- An upright that makes a selector rotor turn as one: it links a driven metal hub at the top, a carrier with a sliding bridge, and a guide ring at the foot.
- Each of the three has a notch 30.2 mm wide and 20 mm tall, with 3.5 mm corners. Its floor lies 75 mm from the rotor's axis and has two M6 threads side by side, 16 mm apart.
- Heights of the notches' middles, from the underside of the guide ring: ring 10 mm, hub 678 mm. The carrier is at 486 mm on one rotor and at 249 mm on the other.
- Pushing the bridge onto a tap takes about 28 N m: 160 N at radius 159 mm and 45 N at 67 mm. The guide ring turns freely.
- The bar passes two collector rings, 144 mm across, which stand up to 1,000 V apart, and more in surges.
- Mineral oil up to 105 °C. Two rotors a unit, 600 bars a year.

The bar runs 3 mm from two collector rings at different voltages, so it must not be metal. It also carries all of the bridge's torque down from the hub.

At the middle of the bar, 83 mm from the axis, 28 N m make 340 N. In the worst case the bar hangs from the hub as a cantilever, loaded 419 mm below it: 142 N m, or about 64 MPa in a section of 16 x 30 mm with rounded edges. I therefore choose G10 glass-epoxy, stronger than paper laminate. How far the bar springs before the bridge moves is still to be tested.

It is sawn from edge-rounded strip and drilled in a jig. The 30 mm width leaves 0.2 mm in the notches, so their sides take the push and not the screws alone. Edges of 4 mm radius clear the notches' corners. At 688 mm it ends flush with hub and guide ring.

Four pairs of 6.6 mm holes, at 10, 249, 486 and 678 mm, let one bar serve both rotors. Each leaves one pair empty.

CAD program (build123d, mm):

```python
"""Drive bar."""

from functools import cache
from build123d import *

BASE_HUB_Z = 43
BAR_T = 16
BAR_EDGE_R = 2
UPPER_Z, LOWER_Z = LEVELS = (500, 285)  # odd taps above, even taps below
BLADE_T = 16  # all that the bridges grip
TUBE_TOP = 705
PLUG_T = 4
HUB_WASHER_T = 2
FINGER_T = 10
JAW_BACK, BRIDGE_FLOAT = BLADE_T / 2 + FINGER_T, 1  # a bridge rises or sinks so far in its carrier to find the blade
CARRIER_T, CARRIER_UP = 20, JAW_BACK + BRIDGE_FLOAT
DRIVE_BAR_W = 30
DRIVE_SCREW_SIDE = 8
LEVER_Z, ROTOR_STEP = TUBE_TOP + PLUG_T + HUB_WASHER_T, CARRIER_T + HUB_WASHER_T  # the odd rotor's hub, and how much higher the even rotor stands
DRIVE_BAR_L = LEVER_Z + CARRIER_T - BASE_HUB_Z
ADD, CUT = Mode.ADD, Mode.SUBTRACT
HANGING = (Align.CENTER, Align.CENTER, Align.MAX)
BOTH = (1, -1)


def up(z):
    return Pos(0, 0, z)


def spin(angle):
    return Rot(0, 0, angle)


def radial(r, angle=0, z=0, side=0):
    """A place whose own z points outward and whose own x points down."""
    return spin(angle) * Pos(r, side, z) * Rot(0, 90, 0)


def outline(points, plane=Plane.XY):
    """A closed sketch; a third number rounds that corner."""
    with BuildSketch(plane) as sketch:
        Polygon(*[p[:2] for p in points], align=None)
        for x, y, radius in (p for p in points if len(p) == 3):
            fillet(sketch.vertices().sort_by_distance((x, y, 0))[0], radius)
    return sketch.sketch


def oblong(x0, x1, width, radius=0):
    corners = [(x0, -width / 2), (x1, -width / 2), (x1, width / 2), (x0, width / 2)]
    return outline([(*c, radius) if radius else c for c in corners])


def pattern(feature, places, mode):
    with Locations(*places):
        add(feature.part, mode=mode)


def drill(d, depth, places):
    """Holes from each place inward."""
    with Locations(*places):
        Cylinder(d / 2, depth, align=HANGING, mode=CUT)


def block(x0, x1, width, z0, z1, at=(Pos(),), radius=0, mode=ADD):
    with BuildPart() as feature:
        extrude(up(z0) * oblong(x0, x1, width, radius), z1 - z0, dir=(0, 0, 1))
    pattern(feature, at, mode)


DRIVE_BAR_HOLES = (CARRIER_T / 2, DRIVE_BAR_L - CARRIER_T / 2, UPPER_Z + CARRIER_UP + CARRIER_T / 2 - BASE_HUB_Z, LOWER_Z + CARRIER_UP + CARRIER_T / 2 - BASE_HUB_Z - ROTOR_STEP)


def drive_bar_screws(heights):
    return [radial(BAR_T, 0, z, way * DRIVE_SCREW_SIDE) for z in heights for way in BOTH]


@cache
def make_drive_bar():
    with BuildPart() as bar:
        block(0, BAR_T, DRIVE_BAR_W, 0, DRIVE_BAR_L, radius=2 * BAR_EDGE_R)
        drill(6.6, BAR_T, drive_bar_screws(DRIVE_BAR_HOLES))
    return bar.part


result = make_drive_bar()
```
